A robot's sheet-metal tower has a front and a rear shell that meet edge to edge in an upright seam on each side. Behind each seam something must join them, and the front shell has to come off for service with the rear one staying put. Datum: the seam's middle, z = 0 at the shells' lower edge.

- Shells: 1.5 mm steel, 511.5 high, with 0.6 mm between them.
- The front shell has clearance holes for M4 screws 9 mm ahead of the seam, at z = 118, 236, 355 and 468.
- Inside, the arm's rim reaches up to z = 16 and the lid lies at z = 511.5. There are 6 mm of depth behind the shells.
- It carries only the shells' own weight and knocks.
- Painted with the rear shell; 600 a year.

The strip stays with the rear shell and gives the front one threads to screw into. So it is mild steel like the shells, spot-welded to the rear one and powder-coated with it.

Thickness follows from the thread: 1.5 mm sheet would hold two turns of M4, while 4 mm holds more than five and still fits the 6 mm of depth. It is laser-cut flat, 32 wide, with 17 mm ahead of the seam for the screws and 15 behind it for the welds. That also closes the 0.6 mm gap from inside.

At 462 long it runs from z = 28 to 490, clear of the arm's rim below and the lid above, and backs the seam over nine tenths of its height. The four M4 threads are tapped right through in a jig, and plugged during powder-coating, which would clog them. Both sides of the tower use the same piece.

The model, in FreeCAD:

```python
"""Seam strip, lying flat: x runs back from the seam's middle, y up from a point 259 above the shells' lower edge, z through the thickness."""

import FreeCAD as App
import Part
from FreeCAD import Vector

SEAM = 97
SEAM_SCREW, SEAM_SCREW_Z = 88, (118, 236, 355, 468)
SEAM_SCREW_D = 4
STRIP_T, STRIP_SPAN, STRIP_Z = 4, (80, 112), (28, 490)
CORNER_R = 3

STRIP_MID = sum(STRIP_Z) / 2

plate = Part.makeBox(
    STRIP_SPAN[1] - STRIP_SPAN[0],
    STRIP_Z[1] - STRIP_Z[0],
    STRIP_T,
    Vector(STRIP_SPAN[0] - SEAM, STRIP_Z[0] - STRIP_MID, 0),
)
corners = [e for e in plate.Edges if e.BoundBox.ZLength > STRIP_T / 2]
plate = plate.makeFillet(CORNER_R, corners)

holes = [
    Part.makeCylinder(SEAM_SCREW_D / 2, STRIP_T + 2, Vector(SEAM_SCREW - SEAM, z - STRIP_MID, -1))
    for z in SEAM_SCREW_Z
]

result = plate.cut(holes)
Part.show(result)
```
